- This part holds a driven tool holder in a VDI 30 lathe turret and carries its input shaft.
- Datum: shank axis and mounting face.
- Turret: shank 30 h6, 45 mm long, with teeth at 4 mm pitch on a flat 27 mm from the far side. A wedge pulls on them at every change. The coolant bush seals in a 14 mm bore, 25 mm from the axis, 60 degrees from the tool's direction, away from the teeth.
- Input shaft: ball bearing 15 x 32 x 13, underside 17.5 mm below the face. Needle bearing 12 x 16 x 10 and seal 12 x 16 x 3 near the shank's end.
- Housing: joint 15 mm below the face. Two coolant drillings, 2 mm ahead of the axis and 5 mm behind, both 26.5 mm aside.
- Gear lid: sunk in the housing, its top 0.1 mm below the joint. A recess round the input shaft, 36.4 mm across and 2.4 mm deep, carries the ball bearing on its floor.
- Alignment block: 24 mm wide, seated 30.5 mm behind the axis.
- Loads: 2,000 N rearward, 75 mm below the face; coolant at 80 bar.
- Room: 72 mm wide.
- 300 a year, among chips and emulsion.

The turret's wedge works on the same teeth at every change, so the shank must be hard. I turn and mill the head from 16MnCr5, carburise it and grind the shank, face and seats. The threads stay soft.

The plate is 64 mm square and 15 mm thick. A 13 mm ball bearing under a sound roof doesn't fit in that height, so its seat runs down into a boss 36 mm across and 2.3 mm long. Above the bearing the bore narrows to 14 mm before it reaches the O-ring groove at the shank's root. Under the teeth the needle bearing's bore still leaves 2.3 mm of wall.

Coolant drops from the port into a channel 3.2 mm wide on the underside, which feeds both drillings inside one oval O-ring.

Four M5 screws hold the housing. The thrust acts 60 mm below the joint and tries to open it at the front, so two of them stand near that edge, 26 mm ahead of the axis. Their heads lie 0.5 mm below the mounting face, which must seat flat.

CAD program (build123d, mm):

```python
"""Head. Z is the shank's axis, with the shank upward; z = 0 is the joint with the housing, so the mounting face is at z = 15. The tool points to -X."""

from collections import namedtuple
from math import radians, tan
from build123d import *

Holes = namedtuple("Holes", "places along d depth thread counterbore countersink reamed", defaults=(None, None, None, False))
X = Vector(1, 0, 0)
Z = Vector(0, 0, 1)
PLAY = 0.02
GAP = 0.1
EDGE = 0.5
LEAD, LEAD_D = 0.7, 0.8  # 30 degree lead-in for bearings and seals: its length, and what it takes of the diameter
GLAND = 1.15
GLAND_W = 2
POINT = 0.18
WIDTH = 64
HEAD_T = 15
HALF = WIDTH / 2
CORNER = 11
CORNER_ANGLE = 30
BALL_BEARING = (15, 32, 13)
NEEDLE = (12, 16, 10)
SHAFT_SEAL = (12, 16, 3)
SHAFT_ROOM_D = 14
SHANK_D, SHANK_L, SHANK_R, SHANK_FLAT, FLAT_FROM = 30, 45, 2, 12, 7
TOOTH_PITCH, TOOTH_DEPTH, TOOTH_FIRST, TOOTH_COUNT = 4, 1.7, 12, 8
SHANK_TOP = HEAD_T + SHANK_L
SHANK_GROOVE, RING_SHOULDER_D = (27, HEAD_T + 0.3, 2.65), 28
BEARING_DROP, BOSS_D, BOSS_L = 2.5, 36, 2.3  # the input bearing's seat reaches down into the gear lid
HEAD_SEAT_L = BALL_BEARING[2] - BEARING_DROP + GAP
HEAD_ROOF = [(RING_SHOULDER_D, HEAD_SEAT_L), (23, HEAD_SEAT_L + 1.5), (SHAFT_ROOM_D, HEAD_SEAT_L + 4)]
NEEDLE_SEAT = SHANK_TOP - LEAD - SHAFT_SEAL[2] - EDGE - NEEDLE[2]
PORT_D, PORT_DEPTH, PORT = 14, 10, (25 * X).rotate(Axis.Z, 120) + HEAD_T * Z  # DIN 69880: the turret's coolant bush brings the seal
GALLERY_Y = 26.5
VALVE_X = 5
CHANNEL_X, CHANNEL_W, CHANNEL_DEPTH, CHANNEL_GLAND = -12, 3.2, 3.5, 8.4
HEAD_SCREWS = [(x, s * y) for x, y in ((-26, 22.5), (15, 26.5)) for s in (-1, 1)]
DOWEL_D, DOWEL_L, DOWEL_SUNK, DOWELS = 5, 12, 6.5, [(-26, 0), (4, -26.5)]  # one round, one diamond
OUTLET = (-HALF, 15, 6.5)  # plugged second coolant outlet
BLOCK_FROM = 30.5
BLOCK_W = 24
BLOCK_SCREWS = [(-8, 4.2), (8, 4.2)]
HEAD_HOLES = {
    "setting holes": Holes([(-HALF, -9.5, 4.7), (-HALF, 9.5, 4.7)], X, 4, 1),
    "middle hole": Holes([(-HALF, 0, 8)], X, 3.4, 1),
    "second outlet": Holes([OUTLET], X, 4.2, 19, (5, 0.8, 6.5)),
    "head screws": Holes([(*p, HEAD_T) for p in HEAD_SCREWS], -Z, 5.5, HEAD_T + 0.5, counterbore=(9, 5.5)),
    "dowel holes": Holes([(*p, 0) for p in DOWELS], Z, DOWEL_D + PLAY, DOWEL_L - DOWEL_SUNK + EDGE, reamed=True),
    "port drilling": Holes([(CHANNEL_X, GALLERY_Y, 0)], Z, 3.4, HEAD_T - PORT_DEPTH + 0.5),
    "block screws": Holes([(BLOCK_FROM, *p) for p in BLOCK_SCREWS], -X, 2.5, 8.5, (3, 0.5, 7)),
}


def spun(*points, mode=Mode.ADD, on=Plane.XY):
    """Revolves an outline of (diameter, z) about the normal of a plane."""
    with BuildSketch(on.location * Plane.XZ.location) as outline:
        Polygon(*[(d / 2, z) for d, z in points], align=None)
    revolve(outline.sketch, Axis(on.origin, on.z_dir), mode=mode)


def drill(*groups):
    """Sinks each group of holes, with its point, thread, counterbore and countersink."""
    for h in groups:
        steps = [step for step in (h.counterbore, h.thread and h.thread[::2], (h.d, h.depth)) if step]
        mouth = h.countersink or steps[0][0]
        wall, top = [(mouth, 0)] * bool(h.countersink), (mouth - steps[0][0]) / 2
        for d, depth in steps:
            wall, top = [*wall, (d, top), (d, depth)], depth
        for place in h.places:
            spun((0, -h.d), (mouth, -h.d), *wall, (0, h.depth + (0 if h.reamed else POINT * h.d)),
                 mode=Mode.SUBTRACT, on=Plane(place, z_dir=h.along))


def lead_in(d, mouth, along):
    spun((0, 0), (d + LEAD_D, 0), (d, LEAD), (0, LEAD), mode=Mode.SUBTRACT, on=Plane(mouth, z_dir=along))


def groove(d, width, z, depth=1):
    spun((d, z), (d + 2 * depth, z), (d + 2 * depth, z + width), (d, z + width), mode=Mode.SUBTRACT)


def plan(front, rear, nose=(CORNER, CORNER * tan(radians(CORNER_ANGLE)))):
    """Outline of head or housing from above, with its corners cut."""
    side = [(front, HALF - nose[1]), (front + nose[0], HALF), (rear - CORNER, HALF), (rear, HALF - CORNER * tan(radians(CORNER_ANGLE)))]
    with BuildSketch() as outline:
        Polygon(*[(x, -y) for x, y in side], *side[::-1], align=None)
    return outline.sketch


def channel_plan(width):
    with BuildSketch() as outline, Locations(((CHANNEL_X + VALVE_X) / 2, GALLERY_Y)):
        SlotCenterToCenter(VALVE_X - CHANNEL_X, width)
    return outline.sketch


neck, low, high = *SHANK_GROOVE[:2], sum(SHANK_GROOVE[1:])
seat = BALL_BEARING[1]
with BuildPart() as head:
    extrude(plan(-HALF, HALF), HEAD_T)
    spun((0, HEAD_T), (SHANK_D, HEAD_T), (SHANK_D, low), (neck, low), (neck, high), (SHANK_D, high), (SHANK_D, SHANK_TOP), (0, SHANK_TOP))
    fillet(head.edges().filter_by(GeomType.CIRCLE).sort_by(Axis.Z)[-1], SHANK_R)
    with BuildSketch(Plane.YZ):
        with Locations((-SHANK_FLAT, HEAD_T + FLAT_FROM)):
            Rectangle(SHANK_D, SHANK_L, align=(Align.MAX, Align.MIN))
        with Locations(*[(-SHANK_FLAT, HEAD_T + TOOTH_FIRST + k * TOOTH_PITCH) for k in range(TOOTH_COUNT)]):
            RegularPolygon(TOOTH_DEPTH, 4)
    extrude(amount=SHANK_D, both=True, mode=Mode.SUBTRACT)
    spun((0, -BOSS_L), (BOSS_D, -BOSS_L), (BOSS_D, 0), (0, 0))
    groove(BOSS_D, GLAND - GAP, 0, GLAND_W)
    spun((0, -BOSS_L), (seat, -BOSS_L), (seat, HEAD_SEAT_L), *HEAD_ROOF, (SHAFT_ROOM_D, NEEDLE_SEAT), (NEEDLE[1], NEEDLE_SEAT),
         (NEEDLE[1], SHANK_TOP), (0, SHANK_TOP), mode=Mode.SUBTRACT)
    with Locations(PORT):
        Hole(PORT_D / 2, PORT_DEPTH)
    lead_in(seat, -BOSS_L * Z, Z)
    lead_in(NEEDLE[1], SHANK_TOP * Z, -Z)
    lead_in(PORT_D, PORT, -Z)
    extrude(channel_plan(CHANNEL_GLAND), GLAND, mode=Mode.SUBTRACT)
    extrude(channel_plan(CHANNEL_W), CHANNEL_DEPTH, mode=Mode.SUBTRACT)
    with Locations((HALF, 0, HEAD_T / 2)):
        Box(2 * (HALF - BLOCK_FROM), BLOCK_W + 2 * PLAY, HEAD_T, mode=Mode.SUBTRACT)
    drill(*HEAD_HOLES.values())

result = head.part
```
